Seal the joint between a hoist's cast gear case and its cover.

Datum: the sheave's axis; x, y in mm.
- Gear room: what a band round three circles encloses: radius 87 at (0, 0), 26 at (193.2, -29.0), 55 at (173.1, 26.2).
- The cover reaches 17 mm beyond that outline.
- The case's rim lies from 1.7 to 8.3 mm outside that outline, and widens to a boss of 14.6 mm round each screw and dowel.
- M6 screws: (175.3, 89.1), (3.2, 94.9), (89.2, 92.0), (15.9, -93.7), (107.4, -78.1), (-82.3, 47.5), (-77.8, -54.5), (212.7, -56.9), (235.9, 31.7).
- 6 mm dowels: (-37.1, -87.4), (132.3, 90.6).
- Both faces are milled.
- The cover also holds shaft bearings with 0.5 mm of end float, so the joint may settle by 0.2 mm at most.
- Mineral oil, no pressure. No drip is allowed: film passes below.
- 24 a year, without a mould.

End float decides the thickness. A thick soft seal would let the cover settle and use up the bearings' play. A sheet of 0.5 mm, squeezed by 0.1 mm, is pressed by a fifth of its thickness and can't settle far. Milled faces need no more than that.

NBR stands up to mineral oil. A flat shape cut from sheet needs no mould, and no groove has to be milled into the castings.

The band starts 1.5 mm outside the gear room and the case's rim at 1.7 mm, so 0.2 mm of the band's edge hangs into the oil, which does NBR no harm. It ends 16 mm outside, 1 mm within the cover's edge. That width of 14.5 mm takes in every screw and dowel. Between the bosses only the rim's 6.6 mm is pressed, and the rest hangs free outside; at each screw, 3 mm is pressed between its hole and the oil.

All eleven holes are 6.6 mm. Screws and dowels pass with room, so the gasket drops over the dowels and is held in place while the cover goes on.

The model, in CadQuery:

```python
"""Gear gasket. As thick as it is before the cover squeezes it."""

from math import acos, atan2, cos, degrees, hypot, radians, sin
import cadquery as cq


def polar(radius, angle, centre=(0, 0)):
    return (centre[0] + radius * cos(radians(angle)), centre[1] + radius * sin(radians(angle)))


def halfway(a, b, share=0.5):
    return (a[0] + (b[0] - a[0]) * share, a[1] + (b[1] - a[1]) * share)


def bearing_of(a, b):
    return degrees(atan2(b[1] - a[1], b[0] - a[0]))


def belt_angle(a, b):
    """Where the tangent from circle a to circle b, each (centre, radius), touches both, going anticlockwise."""
    return bearing_of(a[0], b[0]) - degrees(acos((a[1] - b[1]) / hypot(b[0][0] - a[0][0], b[0][1] - a[0][1])))


CLEAR = {3: 3.4, 4: 4.5, 5: 5.5, 6: 6.6, 8: 9, 10: 11, 12: 13.5, 16: 18}  # ISO 273, medium
STAGES = [(1.25, 17, 77), (1.5, 19, 83), (2.5, 17, 64)]  # module, pinion and wheel, from the motor on: 74.5 to 1
CENTRES = [m * (a + b) / 2 for m, a, b in STAGES]
SHEAVE_AT = (0, 0)
LAY_AT = polar(CENTRES[2], 0)
BRAKE_AT = polar(CENTRES[1], 20, LAY_AT)
MOTOR_AT = polar(CENTRES[0], -70, BRAKE_AT)
GASKET_T = 0.5
GEAR_ROOM = [(SHEAVE_AT, 87), (MOTOR_AT, 26), (BRAKE_AT, 55)]
RIM = [(centre, r + 8) for centre, r in GEAR_ROOM]
RIM_TOP = [polar(r, belt_angle(RIM[2], RIM[0]), centre) for centre, r in (RIM[2], RIM[0])]
RIM_LOW = [polar(r, belt_angle(RIM[0], RIM[1]), centre) for centre, r in RIM[:2]]
RIM_SCREWS = [*RIM_TOP, halfway(*RIM_TOP), RIM_LOW[0], halfway(*RIM_LOW), polar(RIM[0][1], 150), polar(RIM[0][1], 215),
              polar(RIM[1][1], -55, MOTOR_AT), polar(RIM[2][1], 5, BRAKE_AT)]
RIM_DOWELS = [polar(RIM[0][1], 247), halfway(*RIM_TOP, 0.25)]


def belt(circles, grow=0, plane="XY"):
    """What a band round these circles encloses."""
    circles = [(centre, r + grow) for centre, r in circles]
    leave = [belt_angle(a, b) for a, b in zip(circles, circles[1:] + circles[:1])]
    sketch = cq.Workplane(plane).moveTo(*polar(circles[0][1], leave[-1], circles[0][0]))
    for k, (centre, r) in enumerate(circles):
        sweep = (leave[k] - leave[k - 1]) % 360
        sketch = sketch.threePointArc(polar(r, leave[k - 1] + sweep / 2, centre), polar(r, leave[k], centre))
        if k < len(circles) - 1:
            ahead = circles[k + 1]
            sketch = sketch.lineTo(*polar(ahead[1], leave[k], ahead[0]))
    return sketch.close()


result = (
    belt(GEAR_ROOM, 16)
    .extrude(GASKET_T)
    .cut(belt(GEAR_ROOM, 1.5).extrude(GASKET_T))
    .faces(">Z")
    .workplane(origin=(0, 0, 0))
    .pushPoints(RIM_SCREWS + RIM_DOWELS)
    .hole(CLEAR[6])
)
```
